Each side cabinet of a cleanroom air shower has a shell in two halves. This half stands on the latch side of a door and carries its signals. Datum: chamber wall face (x 0, outward), cabinet's mid-depth (y 0), floor (z 0).
- Shell from z 45 to 2150, outer faces at x 300 and y 500. The other half meets it at y 0 in the outer flank, which is closed off after installation.
- Chamber covers lie flush with x 0 in an opening that ends at y 360. Their frame strip sits 7.1 mm back.
- Door jamb: six M5 screws on x 0 at y 436.1, from z 137.5 at 380 pitch.
- On y 500: a 22.3 mm stop button at x 150, z 1800. Indicator centred on x 150, z 2000: two lenses 38 × 36, 61 apart, over light cells 34 × 32; M3 screws 118 apart.
- 2 kN down one corner during levelling.
- Wiped with isopropanol.
- 600 a year.

This piece is wall, door post and control panel at once, so I fold it from a single 1.21 mm sheet of stainless 304. All openings are laser cut in the flat.

Three bends take it from the covers' rebate, round the door post and end face, to the middle of the flank. A whole shell in one piece would need a blank twice as wide. At the joint a 20 mm flange turns inward, so the halves are welded from inside and nothing stands proud of the flank.

The blank is about 955 mm wide. The levelling load comes down one corner, and the wide flats beside it take little. If only 20 mm of sheet on each side of a bend carries it, that makes 2000 / (40 × 1.21) = 41 MPa against a yield of about 210 MPa, so strength doesn't set the thickness.

The 7.1 mm return at y 360 sets the frame strip back, and the covers finish level with the wall. The indicator windows are 34 × 32 mm, like the light cells. That leaves a 2 mm rim behind each lens, which can't be pushed in. Six 6.4 mm holes take pressed-in M5 nuts for the jamb.

The part in FreeCAD (millimetres):

```python
"""Control post."""

import math
import FreeCAD as App
import Part
from FreeCAD import Vector

SKIN = 1.21
CLEAR = {3: 3.4, 4: 4.5, 5: 5.5, 6: 6.6, 8: 9}  # ISO 273 medium
CLINCH_HOLE = {3: 4.2, 4: 5.4, 5: 6.4, 6: 8.7}
DEPTH = 1000
HEIGHT = 2250
CABINET, BASE_H, SILL_H, ROOF_H = 300, 45, 25, 100
FACE_Y = DEPTH / 2
CEILING = HEIGHT - ROOF_H
REBATE = 7.1
REBATE_Y = 360
POST_R = 3
SEAM_LEG = 20
LEAF_T = 38.1
DOOR_GASKET_GAP = 2.8
STOP_Y = -FACE_Y + LEAF_T + DOOR_GASKET_GAP
FRAME_SCREW_Y = 23
FRAME_Z = (SILL_H + CEILING) / 2
JAMB_SCREWS = [380 * (k - 2.5) for k in range(6)]
CONTROL_X, INDICATOR_Z, STOP_Z = CABINET / 2, 2000, 1800
BUTTON_HOLE = 22.3
LENS_X = 30.5
BEZEL_SCREW_X = 59
LIGHT_CELL = (34, 32)


def outline(corners, z):
    """A closed face at height z through (x, y, radius)."""
    points = [Vector(x, y, z) for x, y, radius in corners]
    turns = []
    for k, (point, corner) in enumerate(zip(points, corners)):
        radius = corner[2]
        if radius:
            back = (points[k - 1] - point).normalize()
            on = (points[(k + 1) % len(points)] - point).normalize()
            half = back.getAngle(on) / 2
            leg = radius / math.tan(half)
            middle = (back + on).normalize() * (radius / math.sin(half) - radius)
            turns.append([point + back * leg, point + middle, point + on * leg])
        else:
            turns.append([point])
    edges = []
    for before, turn in zip(turns[-1:] + turns, turns):
        edges.append(Part.LineSegment(before[-1], turn[0]).toShape())
        if len(turn) > 1:
            edges.append(Part.Arc(*turn).toShape())
    return Part.Face(Part.Wire(edges))


POST_NUTS = [(-(STOP_Y + FRAME_SCREW_Y), FRAME_Z + z) for z in JAMB_SCREWS]


def post():
    """Half of a cabinet's shell, folded from the covers' rebate round to the seam in the middle of the side wall."""
    outer_r = POST_R + SKIN
    section = outline([
        (CABINET - SEAM_LEG, 0, 0),
        (CABINET, 0, outer_r),
        (CABINET, FACE_Y, outer_r),
        (0, FACE_Y, outer_r),
        (0, REBATE_Y, outer_r),
        (REBATE, REBATE_Y, 0),
        (REBATE, REBATE_Y + SKIN, 0),
        (SKIN, REBATE_Y + SKIN, POST_R),
        (SKIN, FACE_Y - SKIN, POST_R),
        (CABINET - SKIN, FACE_Y - SKIN, POST_R),
        (CABINET - SKIN, SKIN, POST_R),
        (CABINET - SEAM_LEG, SKIN, 0),
    ], BASE_H)
    shell = section.extrude(Vector(0, 0, CEILING - BASE_H))
    nuts = [
        Part.makeCylinder(CLINCH_HOLE[5] / 2, 3 * SKIN, Vector(-SKIN, y, z), Vector(1, 0, 0))
        for y, z in POST_NUTS
    ]
    return shell.cut(nuts)


def face_hole(x, z, d):
    return Part.makeCylinder(d / 2, 3 * SKIN, Vector(x, FACE_Y - 2 * SKIN, z), Vector(0, 1, 0))


def make_control_post():
    cuts = [face_hole(CONTROL_X, STOP_Z, BUTTON_HOLE)]
    width, height = LIGHT_CELL
    for s in (-1, 1):
        corner = Vector(CONTROL_X + s * LENS_X - width / 2, FACE_Y - 2 * SKIN, INDICATOR_Z - height / 2)
        cuts.append(Part.makeBox(width, 3 * SKIN, height, corner))
        cuts.append(face_hole(CONTROL_X + s * BEZEL_SCREW_X, INDICATOR_Z, CLEAR[3]))
    return post().cut(cuts)


result = make_control_post()
Part.show(result)
```
